A toy rover carries a small dish aerial on its nose. The post between them lets a child swing the dish round. Heights are measured from the floor of the post's hole.

- Hole in the nose: blind, upright, 5.66 mm across for the first 2.9 mm, then widening slightly.
- The post turns all round by finger and stays where it is left. It pulls out by hand when the set is rebuilt, but not under the car's own weight, 0.44 N.
- The dish tilts about a level axis at 12.7 mm. It comes with a sprung clip, 3.2 mm wide and 7 mm across outside, that snaps on a 4.4 mm round.
- Tilt range: from about 20° below level, forward, over the top to about 145°.
- The dish weighs about 1 g.
- Colour in the plastic; no paint.
- 100,000 a year.

Friction has to be steady although both hole and post vary from moulding to moulding, so the foot is a spring. It is hollow, with a 0.9 mm wall at the bottom, and slit 7 mm up its back. Only two small lands, 1.2 mm wide and 1.5 high, touch the hole. Across them the foot measures 5.81 mm, 0.15 more than the hole, and the slit lets it close by that much. I estimate 7 N to pull it out, still to be tested.

On top is a knuckle, 7 mm across and 7.4 wide. A gap of 3.4 mm between its cheeks takes the 3.2 mm clip and leaves a 4.4 mm bar at the tilt axis. The post is cut away below the bar, so that the clip's arms can swing through the whole range.

It is moulded in ABS. The mould parts along the post, through the bar, so the bar needs no slide. A single pin draws out of the foot to form the hollow.

CAD program (CadQuery, mm):

```python
"""Dish post. The knuckle's centre is its origin."""

import cadquery as cq

RIB_PLAY = 0.06
LEAD_IN = 0.3
POST_FOOT = 11.6
DISH_POST_D = 5.6
POST_SLIT = (1, 7)
POST_LAND, POST_TIGHT = (1.2, 1.5), 0.15  # width and height of the foot's two lands, and how far they spring together
KNUCKLE_Z, KNUCKLE_D, KNUCKLE_W = 24.3, 7, 7.4
BAR_D = 4.4
CLAW_W = 3.2
CLAW_T = 0.9


def peg(d, length):
    """A peg on z = 0, with a lead-in at its tip."""
    return cq.Workplane("XY").circle(d / 2).extrude(length).faces(">Z").chamfer(LEAD_IN)


foot, r, cheek = POST_FOOT - KNUCKLE_Z, DISH_POST_D / 2, CLAW_W / 2 + 0.1
post = peg(2 * r, -1.5 - foot).rotate((0, 0, 0), (1, 0, 0), 180).translate((0, 0, -1.5))

section = (
    cq.Sketch()
    .polygon([
        (0, KNUCKLE_W / 2 + 0.1),
        (KNUCKLE_D / 2, KNUCKLE_W / 2),
        (KNUCKLE_D / 2, -KNUCKLE_W / 2),
        (0, -KNUCKLE_W / 2 - 0.1),
        (0, KNUCKLE_W / 2 + 0.1),
    ])
    .vertices(">X")
    .fillet(0.6)
    .reset()
)
knuckle = cq.Workplane("XY").placeSketch(section).revolve(360, (0, 0, 0), (0, 1, 0))
post = post.union(knuckle)

# The gap between the cheeks leaves the bar for the dish's claw
gap = (
    cq.Workplane("XY")
    .polyline([
        (BAR_D / 2, -cheek),
        (KNUCKLE_D / 2 + 0.05, -cheek - 0.1),
        (KNUCKLE_D / 2 + 0.05, cheek + 0.1),
        (BAR_D / 2, cheek),
    ])
    .close()
    .revolve(360, (0, 0, 0), (0, 1, 0))
)
clearance = (
    cq.Workplane("XZ")
    .polyline([
        (-KNUCKLE_D, -KNUCKLE_D / 2 - 0.7),
        (0, -KNUCKLE_D / 2 - 0.2),
        (KNUCKLE_D, -KNUCKLE_D / 2 - 0.7),
        (KNUCKLE_D, -1),
        (-KNUCKLE_D, -1),
    ])
    .close()
    .extrude(cheek + 0.12, both=True)
    .cut(cq.Workplane("XZ").circle(BAR_D / 2 + CLAW_T).extrude(CLAW_W, both=True))
)
post = post.cut(gap).cut(clearance)

# The foot is hollow and slit at the back. It touches its socket only with a land on each side, so that it is free to spring
lands = (
    peg(DISH_POST_D + RIB_PLAY + POST_TIGHT, POST_LAND[1])
    .rotate((0, 0, 0), (1, 0, 0), 180)
    .translate((0, 0, foot + POST_LAND[1]))
    .intersect(
        cq.Workplane("XY", origin=(0, 0, foot))
        .box(POST_LAND[0], KNUCKLE_W, POST_LAND[1], centered=(True, True, False))
    )
)
hollow = cq.Workplane(
    obj=cq.Solid.makeCone(r - 0.9, r - 1.2, -foot - KNUCKLE_D / 2 - 1.5, pnt=cq.Vector(0, 0, foot))
)
slit = (
    cq.Workplane("YZ", origin=(0, 0, foot))
    .slot2D(2 * POST_SLIT[1], POST_SLIT[0], 90)
    .extrude(DISH_POST_D)
)
post = post.union(lands).cut(hollow).cut(slit)

result = post
```
